This is the upright rear leg of a bookcase's left side frame, for dry rooms. Heights are from the floor, depths from the wall.

- Five rungs and a top rail, 38 mm thick and 60 mm high, are joined to its front edge for good. Their middles are at 185, 510, 835, 1,160, 1,485 and 1,670 mm. Their end faces lie on a line from 30 mm deep at height 5 to 60 mm deep at height 1,700, where the frame ends. R25 flares on the rungs end bluntly 10 mm beyond the rung's edges.
- Five shelf tenons, 8 x 40 mm and 24 mm long with R2.5 roots, enter the inner face dry. Centres: 17.5 mm deep, heights 235, 560, 885, 1,210 and 1,535 mm.
- Removable M6 bolts reach 13.4 mm into the inner face at heights 177.5, 502.5, 827.5, 1,152.5 and 1,477.5 mm, depths 17, 19, 22, 25 and 28 mm.
- A strap bracket takes two 4 mm wood screws, 16 mm deep, at depth 35, heights 1,420 and 1,450 mm; it pulls 270 N toward the wall.
- An M6 levelling foot with a 20 mm stud stands under the leg, 15 mm from the wall.
- 450 N downward. 3,000 a year.

Everything meets in one slim leg, so the work is keeping the holes apart. I use 38 mm oak, flush with the rungs, with the grain along the post, routed from both faces and bored in a jig.

The tenon slots are 8.4 x 40.4 mm for 0.4 mm of play and 25 mm deep, which leaves 13 mm of oak outside. Their 2.5 mm chamfered mouths clear the tenons' root fillets and guide them in.

The bolts need threads that can be undone, so 8.5 mm pilots take screw-in inserts. They are only 16 mm deep, because the rung dowels pass behind them. Those dowel holes, 8 mm and 21 mm deep, sit 36 mm apart and 6 mm toward the outer face, which keeps about 7 mm of oak to the inserts. The top rail has no bolt near it, so its pair is central and 30 mm apart.

Shallow seats take the blunt flares. The bracket gets 2.8 mm pilots, 17 mm deep, and the foot an 8.5 mm pilot, 26 mm deep. The long edges are R10.

CAD program (CadQuery, mm):

```python
"""Rear post left, drawn lying flat: Y is the height from the floor, -X the depth from the wall, and the inner face looks to +Z."""

import cadquery as cq

DEPTH = 406
HEIGHT = 1700
SHELF_PITCH, TOP_SHELF = 325, 1505
LEVELS = {n: TOP_SHELF - (n - 1) * SHELF_PITCH for n in range(1, 6)}  # shelf tops; shelf 1 is the highest
FRAME_T, TOP_DEPTH = 38, 200
POST_FOOT, POST_TOP = 30, 60  # the posts widen upward
RUNG_H, EDGE_R, TOP_R, WINDOW_R = 60, 10, 25, 25
FLARE_H = 12
TIP_R = 10
DOWEL_D = 8
DOWEL_L = 40
DOWEL_PITCH = 30
REAR_PITCH, REAR_SHIFT = 36, 6  # behind a rung the dowels straddle an insert, and lie toward the outer face
DOWEL_DEPTH = DOWEL_L / 2 + 1
REAR_SET = 10
PANEL_T = 15
RAIL_T, RAIL_H = 15, 60
TENON_T, TENON_H, TENON_L, TENON_PLAY = 8, 40, 24, 0.4
ROOT_R = 2.5
SLOT_DEPTH = TENON_L + 1
CLEAT_H = 25
INSERT_L = 25
POST_INSERT_L = 15
INSERT_PILOT = 8.5
INSERT_DEPTH, POST_INSERT_DEPTH = INSERT_L + 1, POST_INSERT_L + 1
SCREW_PILOT = 2.8
PAD_H = 5
BRACKET_HOLES = 30
BRACKET_PILOT = 17
STRAP_Z = TOP_SHELF - 70
POST_BRACKET = 35
BOLT_DROP = PANEL_T + CLEAT_H / 2
RUNG_DROP = RUNG_H / 2 - EDGE_R
BARS = {0: HEIGHT - RUNG_H / 2} | {n: z - RUNG_DROP for n, z in LEVELS.items()}  # middles of top rail and rungs


def rise(z):
    return (z - PAD_H) / (HEIGHT - PAD_H)


def front(z):
    return -DEPTH + (DEPTH - TOP_DEPTH) * rise(z)


def post(z):
    return POST_FOOT + (POST_TOP - POST_FOOT) * rise(z)


def rear_joint(z):
    """The rear post's joint face at height z; its normal points to the rungs."""
    return cq.Plane(origin=(-post(z), z, 0), xDir=(0, 0, 1), normal=(PAD_H - HEIGHT, POST_FOOT - POST_TOP, 0))


def between_posts(low, top, radius):
    """The room between the posts from one height to another, with round corners."""
    corners = [
        (front(low) + post(low), low),
        (-post(low), low),
        (-post(top), top),
        (front(top) + post(top), top),
    ]
    opening = cq.Sketch().polygon([*corners, corners[0]]).vertices().fillet(radius)
    return cq.Workplane("XY", origin=(0, 0, -FRAME_T)).placeSketch(opening).extrude(2 * FRAME_T)


def bar_zone(n, flare):
    """The share of the frame that belongs to the top rail (0) or a rung."""
    return between_posts(BARS[n] - RUNG_H / 2 - flare, BARS[n] + RUNG_H / 2 + flare if n else HEIGHT + 2 * TIP_R, TIP_R)


def side_frame():
    """The glued-up frame, which its joints part into posts, top rail and rungs."""
    corners = [(front(PAD_H), PAD_H), (0, PAD_H), (0, HEIGHT), (front(HEIGHT), HEIGHT)]
    outline = cq.Sketch().polygon([*corners, corners[0]]).vertices(">Y").fillet(TOP_R)
    frame = cq.Workplane("XY", origin=(0, 0, -FRAME_T / 2)).placeSketch(outline).extrude(FRAME_T)

    middles = [*BARS.values(), -2 * RUNG_H]  # the lowest opening runs out between the legs
    for upper, lower in zip(middles, middles[1:]):
        frame = frame.cut(between_posts(lower + RUNG_H / 2, upper - RUNG_H / 2, WINDOW_R))

    return frame.faces("|Z").edges().filter(lambda e: e.Center().y > PAD_H + 1).fillet(EDGE_R)


def slots():
    """Where the back rails' tenons enter a rear post."""
    return [(-REAR_SET - RAIL_T / 2, z + RAIL_H / 2) for z in LEVELS.values()]


posts = side_frame()
for n in BARS:
    posts = posts.cut(bar_zone(n, FLARE_H))
leg = posts.solids(">X")

# foot
leg = (
    leg.copyWorkplane(cq.Workplane("XZ", origin=(-POST_FOOT / 2, PAD_H, 0)))
    .pushPoints([(0, 0)])
    .hole(INSERT_PILOT, INSERT_DEPTH)
)

# dowels
for n, z in BARS.items():
    shift, pitch = (REAR_SHIFT, REAR_PITCH) if n else (0, DOWEL_PITCH)
    leg = (
        leg.copyWorkplane(cq.Workplane(rear_joint(z)))
        .pushPoints([(-shift, way * pitch / 2) for way in (-1, 1)])
        .hole(DOWEL_D, DOWEL_DEPTH)
    )

# shelf inserts and bracket screws, in the inner face (Z = +19), which the code calls outer_face
outer_face = cq.Workplane("XY", origin=(0, 0, FRAME_T / 2))
bolts = [(-round(post(z - BOLT_DROP) / 2), z - BOLT_DROP) for z in LEVELS.values()]
bracket_screws = [(-POST_BRACKET, STRAP_Z + way * BRACKET_HOLES / 2) for way in (-1, 1)]
leg = leg.copyWorkplane(outer_face).pushPoints(bolts).hole(INSERT_PILOT, POST_INSERT_DEPTH)
leg = leg.copyWorkplane(outer_face).pushPoints(bracket_screws).hole(SCREW_PILOT, BRACKET_PILOT)

# slots for the back rails' tenons, with widened mouths
mouth_plane = cq.Plane(origin=(0, 0, FRAME_T / 2), xDir=(0, 1, 0), normal=(0, 0, -1))
mouths = [(y, x) for x, y in slots()]
tenon_slots = (
    cq.Workplane(mouth_plane)
    .pushPoints(mouths)
    .slot2D(TENON_H + TENON_PLAY, TENON_T + TENON_PLAY)
    .extrude(SLOT_DEPTH)
)
tenon_roots = (
    cq.Workplane(mouth_plane)
    .pushPoints(mouths)
    .slot2D(TENON_H + TENON_PLAY + 2 * ROOT_R, TENON_T + TENON_PLAY + 2 * ROOT_R)
    .extrude(ROOT_R, taper=45)
)

result = leg.cut(tenon_slots).cut(tenon_roots)
```
